Two of these, one on each side, carry a hand winch on a bridge in front of an upright aluminium plate, with a slide running between; 120 a year. The datum is the plate's front edge line at mid-height, with x outward, y back and z up, in mm. The plate is 9.5 thick, with holes for 10-24 screws from behind at x -7.5, z ±20, and 1/4-20 threads in its edge at y 4.8, z 0 and ±50.8. The bridge's rear face is at y -50, with 3/8 screws at x 0, z ±15.9, reaching 12.7 past it. The slide passes at x -32, and guide wheels turn beyond z ±104. Each support bears 0.53 kN downward at y -153, or 1.25 kN when the winch is wound against its stop.

The load hangs far out, 0.53 kN x 153 mm = 81 N m on each support, so its foot must be tall where it meets the plate. I make it 139.7 mm high there and taper it to 50.8 mm at the bridge. It is milled from 6061 bar, 25.4 mm wide, and anodised.

A step wraps the plate's corner. Half the width bears on the front face, and a 12.7 mm lip lies along the edge, where three side screws hold it. Two screws from behind share the pull. Even without the side screws, the upper one would carry 0.7 kN, or 1.6 kN against the stop.

These are 10-24 because the lap is only 12.7 mm. At 7.5 mm from the plate's edge they leave 2.8 mm of wall. The shape is the same above and below its middle, so one piece turned over serves both sides.

The part in CadQuery (millimetres):

```python
"""Bridge support."""

import cadquery as cq

IN = 25.4
UNC_10 = dict(d=0.19 * IN, pitch=IN / 24, core=3.8)
UNC_1_4 = dict(free=6.8)
UNC_3_8 = dict(d=3 / 8 * IN, pitch=IN / 16, core=8)
SCREW_DEPTH = 15.5
MOUNT_T = 3 / 8 * IN
SUPPORT_L, SUPPORT_T, SUPPORT_H, SUPPORT_LIP = 5.5 * IN, IN, 50, IN / 2
BRIDGE_W = 2 * IN
BRIDGE_PITCH = 1.25 * IN
SIDE_PITCH = 2 * IN
FOOT_PITCH, FOOT_EDGE = 40, 7.5  # screws from behind into the supports, 1.5 diameters from the wheel plate's edge


def tapped(places, thread, depth):
    """Blind tapped holes, running along the normal of the workplane that holds their places."""
    holes = places.circle(thread["d"] / 2).extrude(depth)
    room = places.circle(thread["core"] / 2).extrude(depth + 2 * thread["pitch"])  # room under the tap
    return holes.union(room)


side_screws = (
    cq.Workplane("YZ")
    .center(MOUNT_T / 2, 0)
    .rarray(1, SIDE_PITCH, 1, 3)
    .circle(UNC_1_4["free"] / 2)
    .extrude(SUPPORT_LIP)
)
foot_screws = tapped(
    cq.Workplane("XZ").center(-FOOT_EDGE, 0).rarray(1, FOOT_PITCH, 1, 2), UNC_10, 12
)
bridge_screws = tapped(
    cq.Workplane("ZX", origin=(0, -SUPPORT_H, 0)).rarray(BRIDGE_PITCH, 1, 2, 1), UNC_3_8, SCREW_DEPTH
)

half = [(SUPPORT_LIP, SUPPORT_L / 2), (-SUPPORT_LIP, SUPPORT_L / 2), (-SUPPORT_H, BRIDGE_W / 2)]
outline = half + [(y, -z) for y, z in reversed(half)]

support = (
    cq.Workplane("YZ")
    .polyline(outline)
    .close()
    .extrude(SUPPORT_T / 2, both=True)
    .cut(
        cq.Workplane("XY")
        .box(SUPPORT_T, SUPPORT_LIP, SUPPORT_L, centered=(False, False, True))
        .translate((-SUPPORT_T, 0, 0))
    )
    .cut(side_screws)
    .cut(foot_screws)
    .cut(bridge_screws)
)

result = support
```
